Inside a PTFE bellows with a plug at its foot, a stiff core must carry a stem's push and pull to the plug. The datum is the shoulder in the plug's hole. Above it the bellows' bore is 10.5 mm, and its folds reach up to about +50. Below it the hole is threaded M6 to 17 mm deep and drilled 5 mm to 19 mm, with a 118° point. The plug's conical seat surrounds it from −9.7 to −24.7.

The stem, 9.9 mm thick, stands on the core at +49 with an M6 tang 11 mm long. It pushes with up to 600 N and pulls with about 170 N. Line pressure, up to 24 bar, squeezes the folds inward. The core is dry unless the bellows leaks. A fitter joins the parts with hand tools, 1,000 times a year.

Should the bellows leak, the core meets corrosive liquid, so I turn it from 316 stainless bar.

The head is 10 mm thick and 49 mm high. It leaves 0.25 mm a side in the bellows, so under pressure the folds settle on steel instead of collapsing. Its top is tapped M6, 13 mm deep, for the stem's tang, which leaves a 2 mm wall.

Below the shoulder an M6 tang 15 mm long holds the plug for the pull. A 4.75 mm nose continues to the pointed floor of the hole, 20.5 mm down, so steel backs the PTFE over the upper 10.8 mm of the seat. Shoulder and nose together offer 50 + 18 = 68 mm², and 600 N gives 8.8 MPa on the PTFE. On the shoulder alone it would be 12 MPa.

A 4 mm cross hole, 8 mm above the shoulder, takes a tommy bar, so the fitter can tighten core and stem before the plug goes on.

The model, in CadQuery:

```python
"""Plug core."""

from math import radians, tan
import cadquery as cq

RELIEF_W = 3
TANG_D = 6
TANG_DRILL = 5
TANG_RELIEF = 0.8
TANG_L = 11
CORE_L = 15
CORE_D, CORE_H, TOMMY_D, CORE_TOMMY_Z = 10, 49, 4, 8  # its head backs the folds; a tommy bar tightens it on the stem
CORE_NOSE_D = 4.75
TAP_OVER, DRILL_OVER = 2, 4  # past the tip of a tang


def point(d):
    """Height of a 118 degree drill point."""
    return d / 2 / tan(radians(59))


def tapped(z, length):
    """Section of the blind hole for a tang, from its mouth at z down to the axis."""
    tap, hole = z - length - TAP_OVER, z - length - DRILL_OVER
    return [(TANG_D / 2, z), (TANG_D / 2, tap), (TANG_DRILL / 2, tap), (TANG_DRILL / 2, hole), (0, hole - point(TANG_DRILL))]


CORE_TIP = -CORE_L - DRILL_OVER - point(TANG_DRILL)
CORE_OUTSIDE = [
    (0, CORE_TIP),
    (CORE_NOSE_D / 2, CORE_TIP + point(CORE_NOSE_D)),
    (CORE_NOSE_D / 2, -CORE_L),
    (TANG_D / 2, 1 - CORE_L),
    (TANG_D / 2, 0),
    (CORE_D / 2, 0),
    (CORE_D / 2, CORE_H),
]


def relief(thread, z, depth):
    """The groove that ends a thread, from z upward."""
    return (
        cq.Workplane("XZ")
        .moveTo(thread / 2 - depth, z)
        .lineTo(thread, z)
        .lineTo(thread, z + RELIEF_W)
        .lineTo(thread / 2 - depth, z + RELIEF_W)
        .close()
        .revolve(360, (0, 0), (0, 1))
    )


tommy = cq.Workplane("XZ", origin=(0, 0, CORE_TOMMY_Z)).circle(TOMMY_D / 2).extrude(CORE_D, both=True)

core = (
    cq.Workplane("XZ")
    .polyline([*CORE_OUTSIDE, *tapped(CORE_H, TANG_L)])
    .close()
    .revolve(360, (0, 0), (0, 1))
    .cut(relief(TANG_D, -RELIEF_W, TANG_RELIEF))
    .cut(tommy)
)

result = core
```
